A submersible pump, 200 mm in diameter and 48 kg, is bolted up at its front face only. Its rear needs a rest.

Measure from the pump's axis. Two upright cheek plates run along the pump, with inner faces 102.4 mm to either side; one is 8 mm thick and the other 4 mm. Their rear edges end in one plane square to the axis, from 90 to 146 mm above it, and your part joins them there. It takes about 300 N of the pump's weight; count on 600 N when the crane sets the machine down hard.

The pump slides in from behind, along its axis, and its paint must not be chafed. The part works under water. We make 20 machines a year.

The cheeks end in a plane square to the pump, so a flat U-shaped plate can hang from their edges and pass under the pump. It is laser cut from 6 mm stainless steel 316.

The inner radius is 103.5 mm. The 3.5 mm round the pump leave room for rubber edging, which carries the pump and spares its paint. The U is open at the top and has no lip in the pump's way.

Its band is 20 mm wide. If the pump touched only the lowest point and the legs gave no restraint, 600 N would bend it with 600 x 113.5 / 2 = 34 N m, or 85 MPa on 6 x 20 mm. The real contact is spread and the stress lower. The legs rise to 146 mm above the axis, so they meet the full 56 mm of each cheek's edge for the weld.

The model, in FreeCAD:

```python
"""Saddle."""

import math
import FreeCAD as App
import Part
from FreeCAD import Vector


def polar(length, angle, start=(0, 0)):
    return start[0] + length * math.cos(math.radians(angle)), start[1] + length * math.sin(math.radians(angle))


PLATE = 6
GASKET_SET = 1.7
TRACK_CHAIN = dict(pitch=19.05, roller=12.07, inside=11.68, over_inner=15.62, over_outer=19.3, pin=5.72, pin_length=22.7, height=16.1)
TRACK_SPROCKET = dict(teeth=10, width=11.1, tips=69, hub=42, length=30)
HEAD_MOTOR = (263, 15)
ARM_CHAIN, ARM_SPROCKET = TRACK_CHAIN, TRACK_SPROCKET
SCREW_CHAIN = dict(pitch=12.7, roller=8.51, inside=7.75, over_inner=11.3, over_outer=14.5, pin=4.45, pin_length=17, height=11.8)  # ISO 606 08B-1
SCREW_SPROCKET = dict(teeth=15, width=7.2, tips=66.2, hub=45, length=28)
ARM_LINKS, ARM_CHAIN_ANGLE, CASE_LINKS, CASE_ANGLE = 48, -51, 44, -53
SHOE_IN = 6
SHOE_RAMP = 45
ARM_CENTRES = (ARM_LINKS - ARM_SPROCKET["teeth"]) / 2 * ARM_CHAIN["pitch"]
CASE_CENTRES = (CASE_LINKS - SCREW_SPROCKET["teeth"]) / 2 * SCREW_CHAIN["pitch"] - SHOE_IN ** 2 / SHOE_RAMP / 2
CROSS_SHAFT = polar(ARM_CENTRES, ARM_CHAIN_ANGLE, HEAD_MOTOR)
SCREW = polar(CASE_CENTRES, CASE_ANGLE, CROSS_SHAFT)
DUCT_TOP = 157
ELBOW_R = 100
FLANGE_Z = SCREW[1] + DUCT_TOP + PLATE + GASKET_SET
PUMP_Z = FLANGE_Z + ELBOW_R
PUMP_D = 200
SADDLE_RIM = 20
SADDLE_GAP = 3.5


def around(*circles):
    """The face inside a band laid anticlockwise round circles (x, y, r); a negative r is a hollow, no r a sharp corner."""
    circles = [(*c, 0)[:3] for c in circles]
    ways = [math.atan2(b[1] - a[1], b[0] - a[0]) + math.asin(max(-1, min(1, (a[2] - b[2]) / math.dist(a[:2], b[:2])))) for a, b in zip(circles, circles[1:] + circles[:1])]

    def on(c, way):
        return Vector(c[0] + c[2] * math.sin(way), c[1] - c[2] * math.cos(way), 0)

    edges = []
    for k, c in enumerate(circles):
        come, go = ways[k - 1], ways[k]
        if c[2]:
            turn = (go - come) % math.tau if c[2] > 0 else -((come - go) % math.tau)
            edges.append(Part.Arc(on(c, come), on(c, come + turn / 2), on(c, go)).toShape())
        end = on(circles[(k + 1) % len(circles)], go)
        if (end - on(c, go)).Length > 1e-4:
            edges.append(Part.LineSegment(on(c, go), end).toShape())
    return Part.Face(Part.Wire(edges))


def cut_plate(face, t):
    return face.extrude(Vector(0, 0, t))


r, top = PUMP_D / 2 + SADDLE_GAP, -2 - PUMP_Z
out = r + SADDLE_RIM

result = cut_plate(around((0, 0, out), (out - 4, top - 4, 4), (r + 2, top - 2, 2), (0, 0, -r), (-r - 2, top - 2, 2), (4 - out, top - 4, 4)), PLATE)
Part.show(result)
```
